Inside a chain wheel two ball bearings 6305 (25 x 62 x 17 mm) sit back to back against a shoulder in the wheel. The shoulder is 12 mm wide and has a bore of 56 mm. A fixed pin of 24.98 mm passes through both. Nothing yet keeps the inner rings apart, so they could creep together on the pin and load the balls sideways.

Design the part that goes between them. It is dropped in before the second bearing, and the pin is pushed through last. The inner rings are about 36 mm across at their faces, and the seals begin outside that.

The wheel carries 15 kN radially and turns slowly, back and forth. The side forces are small, and the rings are not clamped: the fork round the wheel leaves 0.2 mm of play. 800 pieces a year.

A plain sleeve is enough, because the pin carries the 15 kN and the sleeve only holds a distance. That distance is 12 mm, the same as the wheel's shoulder. A shorter sleeve would let the inner rings move in, and a longer one would push them apart; either way the balls would run under side load.

The bore is 25 mm, so the sleeve slides on the pin, which then keeps it central. Until the pin is in, nothing does: the loose sleeve can drop by up to 11.5 mm and block the pin. So a dummy pin, 24.9 mm thick, 46 mm long like the wheel and chamfered at its ends, goes through the first bearing and the sleeve before the second bearing is fitted, and the real pin pushes it out. The outside is 33 mm. That gives a 4 mm wall, wide enough to bear on the rings' faces, yet inside their 36 mm, so it does not rub on the seals. To the wheel's 56 mm bore it leaves 11.5 mm all round.

Free-cutting steel turns quickly with square faces, and the low load asks for nothing stronger. The sleeve is parted off the bar, tumbled to take off burrs, and blackened.

The model, in OpenSCAD:

```openscad
// Bearing spacer.

$fn = 96;

SHEAVE_W = 46;
YOKE_PIN_D = 25;
BEARING_W = 17;  // 6305, ISO 15

// between a chain wheel's inner rings
bore = YOKE_PIN_D;
d = 33;  // outside
length = SHEAVE_W - 2 * BEARING_W;

eps = 0.01;

module bearing_spacer() {
    difference() {
        cylinder(d = d, h = length);
        translate([0, 0, -eps])
            cylinder(d = bore, h = length + 2 * eps);
    }
}

bearing_spacer();
```
